- Holds a cooling fan in the end of a motor's air barrel, lets the air out to the rear, and comes off with the fan for repair.
- Datum: the barrel's axis, in the plane of its rib ends, z to the rear and y up; angles run from x, which lies level, towards y.
- Barrel: 172 mm outside, ending at z = 2.6. Six ribs at 0°, 60° and so on, each with an M4 thread at radius 91.
- Fan: 164 mm across, 1.27 kg, hub 72 mm. Its mounting face belongs at z = -23, with four M4 threads on a 58 mm circle, the first at 45°. The blade tips have only about 2 mm to the barrel. Torque up to 0.2 Nm.
- Wire guard: 162 mm across, three M3 screws at radius 68, at 0°, 120° and 240°.
- Room: 110 mm to each side, 93 mm below the axis.
- Outside the sealed part of the motor, in coolant mist.
- 5,000 a year.

With 2 mm at the blade tips the carrier has to centre well. A socket 3 mm deep in its rim fits round the barrel's end with 0.22 mm to spare all round. The barrel stops 0.4 mm short of the socket's floor, so the rim bears on the rib ends, right under its six screws, and can't rock.

The fan's face lies 23 mm inside, so the middle is a cup, 76 mm across with 3 mm walls, open to the rear for the fan's screws. Six struts, 5 mm wide, join it to the rim and leave the rest open for air. Three of them carry posts for the guard, which sits inside the 13 mm rim. Lugs reach out to radius 100 round the rim screws. A tongue 14 mm long runs forward outside the barrel.

One die-casting in A380 gives all this with draft; only the three M3 threads are cut afterwards. It is painted.

The part in CadQuery (millimetres):

```python
"""Fan carrier."""

import math
import cadquery as cq

ADAPTER_L = 22
WALL = 3  # die-cast walls
SHROUD_R, SHROUD_END_R, SHROUD_L = 87.5, 86, 117
RIBS = 6
RIB_SCREW_R = 91
RIM_R, RIM_L, RIM_IN_R, RIM_SOCKET = 91, 13, 84.5, 3
RIM_LUG_W, RIM_LUG_R = 15, 100
TAB_ANGLES, TAB_L = (128, 151), 14
CUP_R, CUP_Z, STRUT_TOP = 38, -23, 8
FAN_PCD = 58
GUARD_SCREW_R = 68


def slope(degrees):
    return math.tan(math.radians(degrees))


def polar(r, degrees):
    return r * math.cos(math.radians(degrees)), r * math.sin(math.radians(degrees))


def circle_of(r, count, first=0):
    return [polar(r, first + 360 * k / count) for k in range(count)]


def turned(points):
    """A solid turned about z; its points are (radius, z)."""
    return cq.Workplane("XZ").polyline(points).close().revolve(360, (0, 0, 0), (0, 1, 0))


def posts(places, radius, z_root, z_tip, draft):
    """Round bosses or cored holes along z, of that radius at the tip and wider at the root."""
    length = abs(z_tip - z_root)
    cone = cq.Solid.makeCone(
        radius + length * slope(draft), radius, length,
        cq.Vector(0, 0, z_root), cq.Vector(0, 0, z_tip - z_root),
    )
    return cq.Workplane("XY").pushPoints(places).eachpoint(lambda loc: cone.moved(loc))


RIB_SCREWS = circle_of(RIB_SCREW_R, RIBS)


def shroud_r(z):
    return SHROUD_R + (SHROUD_END_R - SHROUD_R) * (z - ADAPTER_L) / (SHROUD_L - ADAPTER_L)


FAN_SCREWS, GUARD_SCREWS = circle_of(FAN_PCD / 2, 4, 45), circle_of(GUARD_SCREW_R, 3)
RIM_SEAT_Z = 7


def carrier_casting():
    """The rim with its lugs, and the struts and cup that carry the fan's motor."""
    socket_r = shroud_r(SHROUD_L) + 0.15
    rim = turned([(RIM_IN_R - 2, 0), (RIM_R, 0), (RIM_R - 0.3, RIM_L - 1), (RIM_R - 1.3, RIM_L), (RIM_IN_R - 2, RIM_L)])
    lug = (
        cq.Workplane("XY")
        .placeSketch(cq.Sketch().rect(15, RIM_LUG_W).vertices().fillet(2))
        .extrude(RIM_L, taper=1.5)
        .val()
    )
    lugs = (
        cq.Workplane("XY")
        .polarArray(RIM_LUG_R - 7.5, 0, 360, RIBS)
        .eachpoint(lambda loc: lug.moved(loc))
    )
    socket = turned([(0, 0), (socket_r + 0.2, 0), (socket_r, RIM_SOCKET), (RIM_IN_R, RIM_SOCKET), (RIM_IN_R + 0.6, RIM_L), (0, RIM_L)])

    width = 2 * RIM_R * math.sin(math.radians(TAB_ANGLES[1] - TAB_ANGLES[0]) / 2)
    middle = sum(TAB_ANGLES) / 2
    side = cq.Plane((0, 0, 0), (*polar(1, middle + 90), 0), (*polar(1, middle), 0))
    tab = (
        cq.Sketch()
        .polygon([(-width / 2, 5), (-width / 2 + 1.5, -TAB_L), (width / 2 - 1.5, -TAB_L), (width / 2, 5), (-width / 2, 5)])
        .vertices()
        .fillet(2)
    )
    tongue = turned(
        [(socket_r + 0.3, 0), (RIM_R, 0), (RIM_R - 0.5, -TAB_L), (socket_r + 0.8, -TAB_L)]
    ).intersect(cq.Workplane(side).placeSketch(tab).extrude(100))

    struts = (
        cq.Workplane("XY", origin=(0, 0, RIM_SOCKET))
        .polarArray((CUP_R + RIM_IN_R) / 2, 0, 360, RIBS)
        .rect(RIM_IN_R - CUP_R + 4, 5)
        .extrude(STRUT_TOP - RIM_SOCKET, taper=4)
    )
    cup = turned([(0, CUP_Z), (CUP_R - 0.7, CUP_Z), (CUP_R, RIM_SOCKET), (CUP_R - 0.2, STRUT_TOP + 1), (CUP_R - WALL + 0.2, STRUT_TOP + 1),
                  (CUP_R - WALL - 0.6, CUP_Z + WALL), (0, CUP_Z + WALL)])
    return (
        rim.union(lugs)
        .cut(socket)
        .union(tongue)
        .union(struts)
        .union(posts(GUARD_SCREWS, 4, RIM_SOCKET, STRUT_TOP, 4))
        .union(cup)
        .cut(posts(FAN_SCREWS, 2.25, CUP_Z + WALL, CUP_Z, 3))
        .cut(posts(RIB_SCREWS, 3.9, RIM_L, RIM_SEAT_Z, 3))
        .cut(posts(RIB_SCREWS, 2.25, RIM_SEAT_Z, 0, 3))
    )


casting = carrier_casting()
# M3 threads for the guard, right through the struts
guard_threads = (
    cq.Workplane("XY", origin=(0, 0, STRUT_TOP))
    .pushPoints(GUARD_SCREWS)
    .circle(3 / 2)
    .extrude(-7)
)

result = casting.cut(guard_threads)
```
